Design a pull-out shelf for a drying cabinet; each cabinet has five, so 15,000 a year. It carries 5 kg of dishes, also when drawn out 200 mm, and users see through it to the shelf below. Damp air must be able to pass down to the desiccant.

Take the rails' top as height zero and the cabinet's centreline as the middle. The side faces stand 297.7 mm apart at the front and 292.1 mm at the rear, and bow in by up to 0.6 mm each under vacuum. The rails' tips are 274.7 mm apart at the front and 269.1 mm at the rear. Keepers hang 6.5 mm above the rails. Front to back there is 311 mm. The next shelf is 60 mm higher, and 45 mm dishes must fit between.

It is washed in neutral detergent at room temperature.

At 289 mm wide the shelf keeps 1.5 mm of play a side at the narrow rear end, more than the walls' bowing. It is 304 mm deep. Its edge is 5 mm thick and slides in the 6.5 mm gap.

Stiffness settles the rest. A plain 3 mm plate under 50 N would sag 8 mm over the 275 mm between the rails. Six ribs each way, 2 mm thick and 6 mm deep, bring that below 3 mm, with about 5.5 MPa in the ribs. They stop 13 mm from the edge, clear of the rails, and still leave 50 mm for dishes.

At the 36 rib crossings a boss carries a 4 mm hole for the damp air. A 2 mm lip round the top keeps dishes on, and a low bead over each rib hides its sink mark.

Clear PC suits the view, and a plain two-plate mould the shape. The air holes run through 9.6 mm; if they were straight, the PC would shrink onto their 36 pins and scuff as it leaves them. So they taper by 0.5° a side, from 4 mm at the top to 4.2 mm at the ribs' tips.

The model, in FreeCAD:

```python
"""Shelf. Origin in the middle of the underside, on which it slides."""

import math

import FreeCAD as App
import Part
from FreeCAD import Vector

DRAFT, VENT_DRAFT = 1, 0.5
SHELF_W, SHELF_D, SHELF_T, SHELF_EDGE, SHELF_H, SHELF_R, SHELF_RIM = 289, 304, 3, 5, 11, 6, 4
GRID, GRID_N, GRID_RIB, GRID_END, GRID_BEAD, VENT_D, VENT_BOSS = 40, 6, 2, 13, 0.6, 4, 7


def rectangle(width, depth, radius, z):
    """A centred rectangular wire at height z, with rounded corners if radius is not 0."""
    x, y = width / 2, depth / 2
    if radius == 0:
        return Part.makePolygon([Vector(x, -y, z), Vector(x, y, z), Vector(-x, y, z), Vector(-x, -y, z), Vector(x, -y, z)])
    a, b = x - radius, y - radius
    up = Vector(0, 0, 1)
    return Part.Wire([
        Part.makeLine(Vector(x, -b, z), Vector(x, b, z)),
        Part.makeCircle(radius, Vector(a, b, z), up, 0, 90),
        Part.makeLine(Vector(a, y, z), Vector(-a, y, z)),
        Part.makeCircle(radius, Vector(-a, b, z), up, 90, 180),
        Part.makeLine(Vector(-x, b, z), Vector(-x, -b, z)),
        Part.makeCircle(radius, Vector(-a, -b, z), up, 180, 270),
        Part.makeLine(Vector(-a, -y, z), Vector(a, -y, z)),
        Part.makeCircle(radius, Vector(a, -b, z), up, 270, 360),
    ])


def drafted(width, depth, radius, z, height, draft=DRAFT):
    """A rectangle raised from z, or sunk if height is negative, with draft."""
    inset = abs(height) * math.tan(math.radians(draft))
    start = rectangle(width, depth, radius, z)
    end = rectangle(width - 2 * inset, depth - 2 * inset, max(radius - inset, 0), z + height)
    return Part.makeLoft([start, end], True, True)


grid = [(i - (GRID_N - 1) / 2) * GRID for i in range(GRID_N)]

shelf = drafted(SHELF_W, SHELF_D, SHELF_R, 0, SHELF_EDGE, 2)
inside_rim = drafted(SHELF_W - 2 * SHELF_RIM, SHELF_D - 2 * SHELF_RIM, SHELF_R - 3, SHELF_EDGE, SHELF_T - SHELF_EDGE, 20)
shelf = shelf.cut(inside_rim)

ribs = []
for z, height in ((0, SHELF_EDGE - SHELF_H), (SHELF_T, GRID_BEAD)):  # a bead over each rib hides its sink
    lengthwise = drafted(GRID_RIB, SHELF_D - 2 * GRID_END, 0, z, height)
    crosswise = drafted(SHELF_W - 2 * GRID_END, GRID_RIB, 0, z, height)
    ribs += [lengthwise.translated(Vector(x, 0, 0)) for x in grid]
    ribs += [crosswise.translated(Vector(0, y, 0)) for y in grid]
    boss_end = VENT_BOSS / 2 - abs(height) * math.tan(math.radians(DRAFT))
    ribs += [
        Part.makeCone(VENT_BOSS / 2, boss_end, abs(height), Vector(x, y, z), Vector(0, 0, height))
        for x in grid for y in grid
    ]
shelf = shelf.fuse(ribs)

# the vents widen from VENT_D at the beads' top to the ribs' tips, so that the PC leaves their pins freely
vent_ends = [VENT_D / 2 + (SHELF_T + GRID_BEAD - z) * math.tan(math.radians(VENT_DRAFT)) for z in (-SHELF_H, SHELF_H)]
vents = [Part.makeCone(vent_ends[0], vent_ends[1], 2 * SHELF_H, Vector(x, y, -SHELF_H)) for x in grid for y in grid]
shelf = shelf.cut(vents).removeSplitter()

result = shelf
Part.show(result)
```
